The front of a robot's cabinet keeps hands and dust away from a lift drive, and must come off for greasing. Heights are from the lower edge of the electrical box behind it, x from the shell's front face. The robot's base plate lies 16 mm under that edge and reaches out beyond the shell; on it, from 25 mm behind the front face, lies the frame's foot plate, 15 mm thick. The drive's nearest belt pulley turns 92 mm behind the front face, at heights 19 to 44. It fits round a frame wall 377 mm wide and 15 mm thick, whose rear face is 341 mm back; each of the wall's edges has M5 threads at x 333.5 mm back, at heights 232, 465 and 698. A flat cover rests on top at 722 mm. It is 380 mm wide, its front corners are cut by 70 mm at 45°, and M5 screws come down through it 14 mm behind the front, 80 mm to either side of the middle. A 60 mm fan with holes on a 50 mm square blows in at the front's middle, at height 125, through a filter guard on the outside. The surroundings are oily; 300 are made a year.

One sheet can make the whole front. Its developed length is about 980 mm, so 1.5 mm DC01 is laser cut flat and folded with four 45° bends that follow the top cover's corners. No seam has to be welded or ground. The bends also break the front into narrower faces, which makes thin sheet stiffer. Powder coating protects it from the oil.

The sides lap the frame wall's edges, and three M5 screws in each hold it. With those and the cover's screws out, and the fan's lead taken off, the shell pulls straight off forwards.

A shell that ends level with the electrical box doesn't keep fingers out at the bottom. They fit into the 16 mm over the base plate. The frame's foot plate stops a straight finger 25 mm in, but one can bend up through the 23.5 mm between plate and sheet, and the pulley is 92 mm behind the front, where ISO 13857 asks for 120 mm behind such a slot. So front and sides reach 10 mm further down. The 6 mm that are left let the fan's air out, and ask for only 10 mm.

At the top a lip 200 mm long and 25 mm deep is folded inwards. It carries two clinch nuts for the cover, because 1.5 mm is too thin for an M5 thread. Small reliefs at its ends keep the bend from tearing. The fan gets a 57 mm opening and four 4.5 mm holes.

The model, in CadQuery:

```python
"""Shell. z = 0 is the lower edge of the electrical box behind it; x runs forwards, with the front face at x = 160.
CAB_Z, CAB_TOP, FRONT_FAN_Z and the heights in SHELL_SCREWS are from the floor, 151 under that edge."""

import math
import cadquery as cq


def pairs(us, vs):
    return [(u, v) for u in us for v in vs]


def both(half):
    return -half, half


def row(middle, pitch, count):
    return [middle + (k - (count - 1) / 2) * pitch for k in range(count)]


def mirrored(half):
    """An outline that is symmetric about its first axis, from its one half."""
    return half + [(u, -v) for u, v in reversed(half)]


CLEAR = {3: 3.4, 4: 4.5, 5: 5.5, 6: 6.6, 8: 9, 10: 11, 12: 13.5}
CLINCH = {4: (5.4, 7.9), 5: (6.4, 8.7)}  # hole, body
SHEET = 1.5
BEND_R = 2
FOLD = SHEET + BEND_R
PLATE_T = 15
WALL_X = -166
WALL_BACK = WALL_X - PLATE_T
CAB_FRONT = 160
CAB_W = 380
CAB_CORNER = 70
CAB_Z = 151
CAB_TOP = 875
TOP_T = 2
CAB_H = CAB_TOP - TOP_T - CAB_Z
CAB_Y = CAB_W / 2
SHELL_SCREWS = pairs([WALL_X - PLATE_T / 2], row(616, 233, 3))
SHELL_LIP = 25
SHELL_DROP = 10  # how far it reaches under z = 0, to 6 over the base plate, to keep fingers from the pulley
SHELL_NUTS = pairs([CAB_FRONT - 14], both(80))
FRONT_FAN_Z = 276
FANS = {60: (25, 50, 64), 120: (38, 105, 125)}  # size: depth, hole pitch, guard


def cabinet(rear, inset=0.0):
    """The cabinet's outline from above, with its two cut corners rounded by the bends, over the shell's height."""
    along = CAB_CORNER + inset * math.tan(math.radians(22.5))
    half = [(rear, CAB_Y - inset), (CAB_FRONT - along, CAB_Y - inset), (CAB_FRONT - inset, CAB_Y - along)]
    return (
        cq.Workplane("XY", origin=(0, 0, -SHELL_DROP))
        .polyline(mirrored(half))
        .close()
        .extrude(SHELL_DROP + CAB_H)
        .edges("|Z")
        .edges("not <X")
        .fillet(FOLD - inset)
    )


lip = 2 * (CAB_Y - CAB_CORNER) - 40
shell = cabinet(WALL_BACK + 0.5).cut(cabinet(WALL_BACK, SHEET))

# room for the lip's bend
shell = shell.cut(
    cq.Workplane("XY", origin=(CAB_FRONT - SHEET, 0, CAB_H - FOLD))
    .box(SHEET, lip, FOLD, centered=(False, True, False))
)
reliefs = (
    cq.Workplane("XY", origin=(CAB_FRONT - SHEET, 0, CAB_H - FOLD - 1))
    .pushPoints([(0, y) for y in both(lip / 2 + 0.75)])
    .box(SHEET, 1.5, FOLD + 1, centered=(False, True, False))
)
shell = shell.cut(reliefs)

# the lip, bent back from the top of the front
bend_x, bend_z = CAB_FRONT - FOLD, CAB_H - FOLD
c45 = math.cos(math.radians(45))
flange = (
    cq.Workplane("XZ")
    .moveTo(CAB_FRONT, bend_z)
    .threePointArc((bend_x + FOLD * c45, bend_z + FOLD * c45), (bend_x, CAB_H))
    .lineTo(CAB_FRONT - SHELL_LIP, CAB_H)
    .lineTo(CAB_FRONT - SHELL_LIP, CAB_H - SHEET)
    .lineTo(bend_x, CAB_H - SHEET)
    .threePointArc((bend_x + BEND_R * c45, bend_z + BEND_R * c45), (CAB_FRONT - SHEET, bend_z))
    .close()
    .extrude(lip / 2, both=True)
)
shell = shell.union(flange)

nut_holes = (
    cq.Workplane("XY", origin=(0, 0, CAB_H - SHEET))
    .pushPoints(SHELL_NUTS)
    .circle(CLINCH[5][0] / 2)
    .extrude(SHEET)
)
shell = shell.cut(nut_holes)

fan_plane = cq.Workplane("YZ", origin=(CAB_FRONT - SHEET, 0, FRONT_FAN_Z - CAB_Z))
fan_opening = fan_plane.circle((60 - 3) / 2).extrude(SHEET)
fan_screws = (
    fan_plane
    .rarray(FANS[60][1], FANS[60][1], 2, 2)
    .circle(CLEAR[4] / 2)
    .extrude(SHEET)
)
shell = shell.cut(fan_opening).cut(fan_screws)

side_holes = (
    cq.Workplane("XZ", origin=(0, 0, -CAB_Z))
    .pushPoints(SHELL_SCREWS)
    .circle(CLEAR[5] / 2)
    .extrude(CAB_Y + 1, both=True)
)
shell = shell.cut(side_holes)

result = shell
```
